Upper contact of an outdoor fuse cutout: it takes 200 A from the fuse holder's cap and keeps the holder shut.
- Datum: the cap's axis, at the edge of its dome. The cap is 30 mm across; the dome is 18 mm wide, rises 2.4 mm and slopes 30 degrees at its edge.
- The cap arrives from outboard, almost level, and leaves the same way, or by sinking.
- Root: a copper strap's flat top, 28 mm above the datum, with two M8 carriage bolts (8 mm square necks) 98 and 122 mm inboard.
- A coil spring with an 18.5 mm bore presses down on it from above, on the cap's axis.
- The same bolts clamp a steel hood flat on the contact's root. It is 46 mm wide inside, and runs from 137 mm inboard to 18 mm outboard.
- The contact follows the cap over about 5 mm, hundreds of times, without taking a set.
- Rain and dirt; 2,400 a year.

One strip has to be conductor, spring and latch. Its free length is about 75 mm; bending that by 5 mm at 2 mm thick gives 3 x 130,000 x 2 x 5 / (2 x 75²), about 350 MPa. Hard copper would take a set, so the leaf is mill-hardened beryllium copper, silvered for the wiping contact. At 40 x 2 mm it carries 2.5 A/mm².

It is punched and embossed on a turret, then bent on a brake past its fitted shape, so that it presses on the cap. The root dips 4 degrees more than drawn and the next bend turns up 3 degrees less, which hangs the free socket 7 mm low. The arriving dome lifts it by that and by its own 2.4 mm; the cutout's arms and insulator give for about half, and the leaf bends by the other 5 mm. From the strap it dips at 32 degrees to the cap's level. There a socket, 18 mm wide at its mouth and 3 mm deep with 45 degree walls, catches the dome; its raised back centres the coil spring.

Outboard, a 31 mm ramp at 36 degrees lets the arriving cap lift the leaf. Two 9 mm square holes clear the bolts' necks.

CAD program (CadQuery, mm):

```python
"""Contact leaf, drawn as fitted on the cap, not as it leaves the brake.

x runs outboard and z up; the brief's datum is at (303, 0, -16).
"""

from math import atan2, cos, degrees, radians, sin, tan
import cadquery as cq

HALF = 398
TUBE_X = 303
CAP_TOP = 382
DIMPLE_D = 12
DIMPLE_H = 3
ARM_T = 8
STRAP_T = 4
HOOD_X = 166
HOOD_BOLTS, NECK_HOLE = (181, 205), 9  # square, for the neck of DIN 603 M8
LEAF_T, LEAF_W, LEAF_ROOT, LEAF_DIP, LEAF_RAMP = 2, 40, 228, 32, 36
LEAF_R = [6, 6, 20]  # the ramp's foot flattens as the contact force builds up
LEAF_Z = ARM_T + STRAP_T + LEAF_T / 2
CONTACT_Z = CAP_TOP - HALF + LEAF_T / 2
SPRING_L = LEAF_Z - CONTACT_Z


def ray(length, angle):
    return cq.Vector(length * cos(radians(angle)), length * sin(radians(angle)))


RAMP_FOOT = cq.Vector(TUBE_X + 22, CONTACT_Z)
LEAF_PATH = [(HOOD_X + 2, LEAF_Z), (LEAF_ROOT, LEAF_Z), (LEAF_ROOT + SPRING_L / tan(radians(LEAF_DIP)), CONTACT_Z),
             RAMP_FOOT, RAMP_FOOT + ray(31, LEAF_RAMP)]


def strip(path, thick, width, radii):
    """Sheet bent along a centre line, with one inside radius for each corner."""
    path = [cq.Vector(p) for p in path]
    angles = [degrees(atan2(q.y - p.y, q.x - p.x)) for p, q in zip(path, path[1:])]
    upper, lower = [], []
    for p, a, b in zip(path, angles[:1] + angles, angles + angles[-1:]):
        miter = ray(thick / 2 / cos(radians(b - a) / 2), (a + b) / 2 + 90)
        upper.append(p + miter)
        lower.append(p - miter)

    sheet = (
        cq.Workplane("XZ", origin=(0, width / 2, 0))
        .polyline(upper + lower[::-1])
        .close()
        .extrude(width)
    )
    for i, r in enumerate(radii, 1):
        bends_up = angles[i] > angles[i - 1]
        inside, outside = (upper[i], lower[i]) if bends_up else (lower[i], upper[i])
        for corner, radius in (inside, r), (outside, r + thick):
            sheet = (
                sheet.edges("|Y")
                .edges(cq.selectors.NearestToPointSelector((corner.x, 0, corner.y)))
                .fillet(radius)
            )
    return sheet


def dimple(z):
    return cq.Workplane(
        obj=cq.Solid.makeCone(DIMPLE_D / 2 + DIMPLE_H, DIMPLE_D / 2, DIMPLE_H, pnt=cq.Vector(TUBE_X, 0, z))
    )


leaf = strip(LEAF_PATH, LEAF_T, LEAF_W, LEAF_R)

# embossed socket, which also centres the spring
leaf = leaf.union(dimple(CONTACT_Z + LEAF_T / 2)).cut(dimple(CONTACT_Z - LEAF_T / 2))

leaf = leaf.cut(
    cq.Workplane("XY", origin=(0, 0, LEAF_Z))
    .pushPoints([(x, 0) for x in HOOD_BOLTS])
    .box(NECK_HOLE, NECK_HOLE, LEAF_T)
)

result = leaf
```
